Wanted: the shaft between gearbox and drive wheel of a robotic mower, working in wet grass. Two per machine make 40,000 a year.

z runs outward from the chassis wall. The gearbox has a socket from z = -13 to -1.2, 12.1 mm round with two flats 10.1 mm apart. Two 6001 bearings, bore 12, sit at z = 2.2 to 10.2 and 20 to 28, and nothing else holds the shaft lengthwise. A lip seal for 12 mm runs at z = 29 to 36. The wheel's hub has the same flatted hole as the gearbox, from z = 43 to 63.5. A washer and an M6 × 16 screw keep it on, but the hub should keep a trace of end play.

Peak torque is 6 N m. A jolt puts 120 N on the wheel at z = 59.

Mud and water reach the outer end, and a rusty seal track would soon leak, so the spindle is stainless. Grade 303 turns freely.

The bearings must locate it both ways. A 15 mm collar fills the space between their inner rings, from z = 10.2 to 20, and needs no circlips. The rest is 12 mm, with both bearing seats and the seal's track ground in line.

Flats 10 mm apart at both ends carry the torque. At the outer end, which is drilled for the screw, 6 N m gives about 35 MPa of shear, taken as a 10 mm round with a 6 mm hole. At the outer bearing the jolt bends it with 120 × 35 = 4.2 N m, or 25 MPa. Both are far below yield.

The outer end stops at z = 63.7, 0.2 mm beyond the hub. The washer clamps on the shaft, and the hub keeps its play. An M6 thread 16 mm deep takes the screw. The ends are bevelled, but that alone doesn't spare the seal's lip when the spindle is pushed through. The model leaves the edges of the flats sharp, and they must be broken by 0.2 mm. Even then the 1 mm steps where the outer flats end, at z = 43, could cut the lip, so the outer end goes through the seal under a thin, smooth fitting sleeve that covers the flats and these steps.

The model, in build123d:

```python
"""Wheel spindle."""

import copy
import math
from build123d import *

ADD = Mode.ADD
CUT = Mode.SUBTRACT
SIDES = (-1, 1)  # left, right


def oblong(x, y, length, width, radius=0):
    return [(x + u * length / 2, y + v * width / 2, radius) for u, v in ((-1, -1), (1, -1), (1, 1), (-1, 1))]


WHEEL_Y = 227
WEB_Z = -23.5
HUB_FOOT = -44
PAD_Y = 140
SPINDLE_D, SPINDLE_AF, SPINDLE_BACK, COLLAR_D = 12, 10, -12, 15
BEARING_W = 8
BEARING_Z = (2.2, 20)
HUB_Z, SPINDLE_END = WHEEL_Y - PAD_Y + HUB_FOOT, WHEEL_Y - PAD_Y + WEB_Z + 0.2  # the washer clamps on the spindle's end, and leaves the hub a little float
SPINDLE_STEPS = [(SPINDLE_BACK, SPINDLE_D - 1.8), (SPINDLE_BACK + 1.5, SPINDLE_D), (BEARING_Z[0] + BEARING_W, SPINDLE_D), (BEARING_Z[0] + BEARING_W, COLLAR_D), (BEARING_Z[1], COLLAR_D),
                 (BEARING_Z[1], SPINDLE_D), (SPINDLE_END - 1.5, SPINDLE_D), (SPINDLE_END, SPINDLE_D - 1.8)]
SPINDLE_FLATS = [(SPINDLE_BACK, -1), (HUB_Z, SPINDLE_END)]
SPINDLE_TAP, SPINDLE_DRILL = 16, 20


def outline(corners, inset=0.0):
    """A sketch through corners, rounded where they give a radius, with every side moved in by inset."""
    spots = [Vector(c[0], c[1]) for c in corners]
    ways = [(b - a).normalized() for a, b in zip(spots, spots[1:] + spots[:1])]
    hand = math.copysign(1, sum(a.cross(b).Z for a, b in zip(spots, spots[1:] + spots[:1])))
    bends = []
    for k, spot in enumerate(spots):
        a, b = ways[k - 1], ways[k]
        turn = math.atan2(a.cross(b).Z, a.dot(b)) * hand
        spot += Vector(-a.Y - b.Y, a.X + b.X) * (hand * inset / (1 + a.dot(b)))
        if len(corners[k]) > 2 and corners[k][2]:
            radius = max(corners[k][2] - math.copysign(1, turn) * inset, 0.4)
            reach = radius * math.tan(abs(turn) / 2)
            bends.append((spot - a * reach, spot + (b - a).normalized() * (radius / math.cos(turn / 2) - radius), spot + b * reach))
        else:
            bends.append((spot,))
    edges = []
    for bend, following in zip(bends, bends[1:] + bends[:1]):
        if len(bend) == 3:
            edges.append(Edge.make_three_point_arc(*bend))
        edges.append(Edge.make_line(bend[-1], following[0]))
    return Face(Wire(edges))


def straight(corners, low, high, inset=0.0, on=Plane.XY, mode=ADD):
    """The outline extruded from low to high."""
    return extrude(on.offset(low) * outline(corners, inset), high - low, dir=on.z_dir, mode=mode)


def pegs(spots, *steps, on=Plane.XY):
    """A round post, or the room of a hole, at each spot, through steps of (height, diameter)."""
    section = Plane.XZ * outline([(0, steps[0][0]), *((d / 2, z) for z, d in steps), (0, steps[-1][0])])
    return [on.location * Pos(*spot) * Solid.revolve(copy.deepcopy(section), 360, Axis.Z) for spot in spots]


with BuildPart() as spindle:
    add(pegs([(0, 0)], *SPINDLE_STEPS))
    for low, high in SPINDLE_FLATS:
        for side in SIDES:
            straight(oblong(side * (SPINDLE_AF / 2 + 2), 0, 4, SPINDLE_D), low, high, mode=CUT)
    add(pegs([(0, 0)], (SPINDLE_END - SPINDLE_DRILL, 5), (SPINDLE_END - SPINDLE_TAP, 5), (SPINDLE_END - SPINDLE_TAP, 6), (SPINDLE_END, 6)), mode=CUT)  # M6

result = spindle.part
```
